Design the wall between a servo motor's winding and its encoder; it also carries the rear bearing. Measure z backwards from its joint with the frame, angles from horizontal, anticlockwise seen from behind.

The frame is 80 square, its corners cut back to 25 from the axis, with radii of 8 inside and 2 outside. Its bore is 74, sealed by 1 mm cord, which must lie behind the power lead's port in the top wall; that ends at z -2.4. The bearing, 28 x 8, lies from z -7 to 1 and must slide; a wave washer 1.4 high behind it pushes with 90 N. Side load is 145 N. The potted winding fills everything outside radius 17.85 up to z -3.6, and up to z -2.6 between radii 31.4 and 34.5. Between 65° and 115° three phase cores, 1.5 thick, arch over it up to z 0.85.

At z 5.5 sit the encoder's carrier (pilot 21.9 x 1.5, three M2.5 screws on a 43 circle from 30°) and a cover (bore 71, 2.2 deep, four M3 screws on an 82 circle from 60°). Four M3 tie bolts, on that circle from 30°, have heads 5.5 x 3 that must lie flush.

An earth wire with its lug, 6 wide, passes at radius 28.5 and 120°; its M3 screw sits at 210°. Expect 100 °C; 20,000 a year.

Space decides this one: the bearing has to sit inside the end of the winding. A hub 34 mm across reaches forward to z -7.5 and clears the resin by about 0.7 mm. It leaves 3 mm of wall round a 28.015 mm bore, in which the bearing can slide.

I die-cast it in A380, with 0.5 mm of stock on the turned seats. The web is 3 mm thick, stiffened by six low ribs on the winding side, with bosses under the carrier and earth screws for longer threads.

The washer's seat lies at z 2.4, which sets its height to 1.4 mm. Behind it a 22 mm bore centres the carrier. A lip 70.98 mm across and 1.8 mm high centres the cover.

The tie bolts' heads sink 3.2 mm, leaving 2.3 mm under them. A 7 mm hole passes the earth lug. The rear face is turned, so the earth screw meets bare metal.

The model, in FreeCAD:

```python
"""Rear bracket."""

import math
import FreeCAD as App
import Part
from FreeCAD import Vector

SQUARE = 80
RELIEF = 25  # from the axis to the walls of the corner reliefs
RELIEF_R = 8
EDGE_R = 2
FLANGE_L = 12
FRAME_L = 52
BRACKET_L = 5.5
BRACKET_AT = FLANGE_L + FRAME_L
TIE_R = 41  # circle of the tie bolts and the cover screws
TIE_ANGLE = 30
COVER_SCREW_ANGLE = 90 - TIE_ANGLE
M3_CLEAR = 3.4
LEAD_IN = 0.4
SLIP = 0.02  # play of a spigot in its bore
DRAFT = 1
CORE_DRAFT = 2
STOCK = 0.5  # left for turning
GATE_STOCK = 0.8  # left on the face at the parting
RIBS = 6
RIB_W = 2.2
RIB_ANGLE = 30
RIB_FILLET = 0.6
SCREW_BOSS_D = 7
STATOR_SEAT_D = 74
SPIGOT_L = 3.3
GROOVE_W = 1.3
GROOVE_DEPTH = 0.8
GROOVE_AT = 0.7  # from the spigot's shoulder
REAR_BEARING = (12, 28, 8, 17.1, 22.8, 4.8)  # 6001-2RSL
REAR_BEARING_AT = 57
REAR_BORE = REAR_BEARING[1] + 0.015  # H7, the ring slides
WAVE_HIGH = 1.4
WEB_AT = 2.5
BRACKET_RIM_D = 69.2
BRACKET_HUB_D = 34
BRACKET_HUB_L = 7.5
BRACKET_BORE = 22  # centres the encoder carrier
BRACKET_RIB_TOP = 1
WASHER_SEAT = REAR_BEARING_AT + REAR_BEARING[2] + WAVE_HIGH - BRACKET_AT
LIP_OD, LIP_ID, LIP_H = 71, 66, 1.8  # centres the cover
TIE_SINK_D, TIE_SINK = 6, 3.2
EARTH_R = 28.5
EARTH_ANGLE = RIB_ANGLE + 180  # the earth screw goes in from the encoder side
EARTH_WAY_D, EARTH_WAY_ANGLE = 7, RIB_ANGLE + 90  # passes the earth core with its lug
POST_R, POST_ANGLE, POST_D = 21.5, RIB_ANGLE, 6.2
ORIGIN, AXIS = Vector(0, 0, 0), Vector(0, 0, 1)


def polar(radius, degrees):
    return radius * math.cos(math.radians(degrees)), radius * math.sin(math.radians(degrees))


def turned(point, degrees):
    c, s = polar(1, degrees)
    return point[0] * c - point[1] * s, point[0] * s + point[1] * c


def outline(corners, z=None):
    """A closed wire through corners (u, v) or (u, v, radius), flat at height z, or on the XZ plane if z is None."""
    points = [Vector(c[0], 0, c[1]) if z is None else Vector(c[0], c[1], z) for c in corners]
    ends, arcs = [], []
    for i, corner in enumerate(corners):
        point = points[i]
        if len(corner) < 3:
            ends.append((point, point))
            arcs.append(None)
            continue
        radius = corner[2]
        back = (points[i - 1] - point).normalize()
        ahead = (points[(i + 1) % len(points)] - point).normalize()
        half = back.getAngle(ahead) / 2
        reach = radius / math.tan(half)
        start, end = point + back * reach, point + ahead * reach
        middle = point + (back + ahead).normalize() * (radius / math.sin(half) - radius)
        ends.append((start, end))
        arcs.append(Part.Arc(start, middle, end).toShape())
    edges = []
    for i, arc in enumerate(arcs):
        if arc:
            edges.append(arc)
        edges.append(Part.LineSegment(ends[i][1], ends[(i + 1) % len(ends)][0]).toShape())
    return Part.Wire(edges)


def revolved(corners):
    """A half section (radius, z) turned round the z axis."""
    return Part.Face(outline(corners)).revolve(ORIGIN, AXIS, 360)


def quarter_turns(points):
    return [(*turned(p, 90 * k), *p[2:]) for k in range(4) for p in points]


def body_outline(z, inset=0):
    """The square with four corner reliefs that all housing pieces share."""
    half, relief = SQUARE / 2 - inset, RELIEF - inset
    return outline(quarter_turns([(half, relief, EDGE_R - inset), (relief, relief, RELIEF_R + inset), (relief, half, EDGE_R - inset)]), z)


def spigot_waste(diameter, shoulder, way):
    """What is turned away round a spigot with its O-ring groove; way: 1 if it points to +z."""
    r, far = (diameter - SLIP) / 2, SQUARE
    steps = [(far, 0), (r, 0), (r, GROOVE_AT), (r - GROOVE_DEPTH, GROOVE_AT), (r - GROOVE_DEPTH, GROOVE_AT + GROOVE_W), (r, GROOVE_AT + GROOVE_W),
             (r, SPIGOT_L - LEAD_IN), (r - LEAD_IN, SPIGOT_L), (r - 5, SPIGOT_L), (r - 5, SPIGOT_L + 2), (far, SPIGOT_L + 2)]
    return revolved([(u, shoulder + way * v) for u, v in steps])


def rib_roots(part, inner, outer, low, high):
    """The sharp inside edges of a ring-shaped pocket between two radii and two heights."""
    faces = [(face, face.Edges) for face in part.Faces]
    roots = []
    for edge in part.Edges:
        middle = edge.valueAt((edge.FirstParameter + edge.LastParameter) / 2)
        if inner < math.hypot(middle.x, middle.y) < outer and low < middle.z < high:
            normals = [face.normalAt(*face.Surface.parameter(middle)) for face, edges in faces if any(edge.isSame(e) for e in edges)]
            if math.degrees(normals[0].getAngle(normals[-1])) > 20:
                # Beside an inside edge there is material
                if part.isInside(middle + (normals[0] - normals[-1]) * 0.01, 1e-6, False):
                    roots.append(edge)
    return roots


def bracket_casting():
    back, tip, hub_tip = BRACKET_L + GATE_STOCK, -SPIGOT_L - STOCK, -BRACKET_HUB_L - STOCK
    hub, rim, spigot, bore = BRACKET_HUB_D / 2, BRACKET_RIM_D / 2, STATOR_SEAT_D / 2 + STOCK, REAR_BEARING[1] / 2 - STOCK
    lip_top, hole = BRACKET_L + LIP_H + STOCK, BRACKET_BORE / 2 - STOCK
    inset = (back + STOCK) * math.tan(math.radians(DRAFT))
    casting = Part.makeLoft([body_outline(back), body_outline(-STOCK, inset)], True, True)
    # Spigot, hub and lip
    casting = casting.multiFuse([
        revolved([(0, 0), (spigot + 1, 0), (spigot + 1, -STOCK), (spigot + 0.1, -STOCK, RIB_FILLET), (spigot, tip), (0, tip)]),
        revolved([(LIP_ID / 2 - STOCK - 0.1, back), (LIP_OD / 2 + STOCK + 0.1, back), (LIP_OD / 2 + STOCK, lip_top), (LIP_ID / 2 - STOCK, lip_top)]),
        revolved([(0, hub_tip), (hub, hub_tip), (hub + 0.15, tip), (0, tip)]),
    ]).removeSplitter()
    casting = casting.cut(revolved([(hub + 0.15, tip), (hub + 0.37, WEB_AT, 1.5), (rim, WEB_AT, 1.5), (rim + 0.3, tip)]))
    # Ribs, bosses for the encoder's screws and the earth screw
    sections = []
    for z in (WEB_AT, BRACKET_RIB_TOP):
        lean = (WEB_AT - z) * math.tan(math.radians(CORE_DRAFT))
        start, end, side = hub - 1 + lean, rim + 1 - lean, RIB_W / 2 - lean
        sections.append(outline([(start, -side), (end, -side), (end, side), (start, side)], z))
    rib = Part.makeLoft(sections, True, True)
    casting = casting.multiFuse([rib.rotated(ORIGIN, AXIS, RIB_ANGLE + k * 360 / RIBS) for k in range(RIBS)]).removeSplitter()
    post = Part.makeCone(POST_D / 2 - 0.2, POST_D / 2, WEB_AT + STOCK, Vector(POST_R, 0, -STOCK))
    bosses = [post.rotated(ORIGIN, AXIS, POST_ANGLE + 120 * k) for k in range(3)]
    bosses.append(Part.makeCone(SCREW_BOSS_D / 2 - 0.2, SCREW_BOSS_D / 2, WEB_AT + STOCK, Vector(*polar(EARTH_R, EARTH_ANGLE), -STOCK)))
    casting = casting.multiFuse(bosses).removeSplitter()
    casting = casting.makeFillet(RIB_FILLET, rib_roots(casting, hub - 1, rim + 1, -1, WEB_AT + 1))
    # Cored bearing seat
    return casting.cut(revolved([(0, hub_tip), (bore + 0.15, hub_tip), (bore - 0.2, WASHER_SEAT - STOCK, 0.8), (hole + 0.1, WASHER_SEAT - STOCK), (hole - 0.1, back), (0, back)]))


def drill(diameter, radius, degrees, bottom=-SQUARE / 2):
    """A long upright cylinder to cut a hole with."""
    return Part.makeCylinder(diameter / 2, SQUARE, Vector(*polar(radius, degrees), bottom))


bore, hole, lip, far = REAR_BORE / 2, BRACKET_BORE / 2, (LIP_OD - SLIP) / 2, SQUARE
bracket = bracket_casting()
# Spigot, bearing seat and carrier seat
bracket = bracket.cut(spigot_waste(STATOR_SEAT_D, 0, -1))
bracket = bracket.cut(revolved([
    (0, -BRACKET_HUB_L - 2), (BRACKET_HUB_D, -BRACKET_HUB_L - 2), (BRACKET_HUB_D, -BRACKET_HUB_L), (bore + LEAD_IN, -BRACKET_HUB_L), (bore, LEAD_IN - BRACKET_HUB_L),
    (bore, WASHER_SEAT, 0.2), (hole, WASHER_SEAT), (hole, BRACKET_L - LEAD_IN), (hole + LEAD_IN, BRACKET_L), (LIP_ID / 2, BRACKET_L, 0.2), (LIP_ID / 2, BRACKET_L + LIP_H),
    (lip - LEAD_IN, BRACKET_L + LIP_H), (lip, BRACKET_L + LIP_H - LEAD_IN), (lip, BRACKET_L), (far, BRACKET_L), (far, 2 * BRACKET_L), (0, 2 * BRACKET_L)]))
for k in range(4):
    bracket = bracket.cut(drill(M3_CLEAR, TIE_R, TIE_ANGLE + 90 * k))
    bracket = bracket.cut(drill(TIE_SINK_D, TIE_R, TIE_ANGLE + 90 * k, BRACKET_L - TIE_SINK))
    bracket = bracket.cut(drill(3, TIE_R, COVER_SCREW_ANGLE + 90 * k))
for k in range(3):
    bracket = bracket.cut(drill(2.5, POST_R, POST_ANGLE + 120 * k))
bracket = bracket.cut(drill(3, EARTH_R, EARTH_ANGLE))
bracket = bracket.cut(drill(EARTH_WAY_D, EARTH_R, EARTH_WAY_ANGLE))

result = bracket
Part.show(result)
```
